- Keeps water out of a hull where a lamp is screwed to its coated, flat wall; IP68.
- Datum: centre of the lead's hole in the wall.
- In that hole sits a grommet with a flange 13 across and 1.4 high.
- Two M4 screws pass through at 15 mm to either side, and they must be sealed too.
- The lamp housing has a recess 2.4 deep, 45.5 x 23.5 with round ends, and meets the wall all round it when tight.
- The gasket is bonded to the housing, and must let go of the wall when the lamp is taken off.
- Mud, sun at the edges, -35 to +60 °C.
- Four per vehicle, 400 a year.

One flat piece round all three holes is simpler than an O-ring for each, and can't be left out at a screw. EPDM suits water, weather and cold, and it is cut from sheet, so no mould is needed.

The thickness follows from the recess: 3 mm in 2.4 gives a squeeze of 20 %. That presses it well on a painted wall, and the housing, once it meets the wall, keeps anyone from crushing it.

The outline is 42 x 20 with round ends, 1.75 smaller than the recess all round, so it drops in easily and has room to spread. Solid rubber changes its shape and not its volume: of the recess's 2282 mm³ the grommet's flange takes 186 and the screws 60, which leaves 2036. An outline of 44 x 22 has 678 mm² x 3 = 2035 mm³: it would fill the recess to the last corner, and the housing would stop short of the wall. At 42 x 20 the gasket has 568.4 mm² x 3 = 1705 mm³, or 84 % of the room, which also allows for thick sheet. Two M4 screws through its holes centre it while it is bonded. The middle hole is 14, half a millimetre clear of the grommet's flange. The screw holes are 4.5.

What remains is the sealing land. It is 3 mm at its narrowest, beside the grommet, 3.75 outside the screws and 5.75 between screw and grommet, so there is no thin bridge for water to cross.

The model, in build123d:

```python
"""Lamp gasket."""

from build123d import *

CLEAR = {3: 3.4, 4: 4.5, 5: 5.5, 6: 6.6, 8: 9, 14: 15}
EDGE = 0.5  # clearance round the grommet's flange, on the radius
LAMP_SCREW_GAP = 15
LAMP_GASKET = (42, 20)  # leaves the squeezed rubber room to spread in the recess of 45.5 x 23.5
LAMP_GASKET_T = 3
GROMMET_D = 13

with BuildPart() as gasket:
    with BuildSketch():
        SlotOverall(*LAMP_GASKET)
        Circle(GROMMET_D / 2 + EDGE, mode=Mode.SUBTRACT)
        with GridLocations(2 * LAMP_SCREW_GAP, 0, 2, 1):
            Circle(CLEAR[4] / 2, mode=Mode.SUBTRACT)
    extrude(amount=LAMP_GASKET_T)

result = gasket.part
```
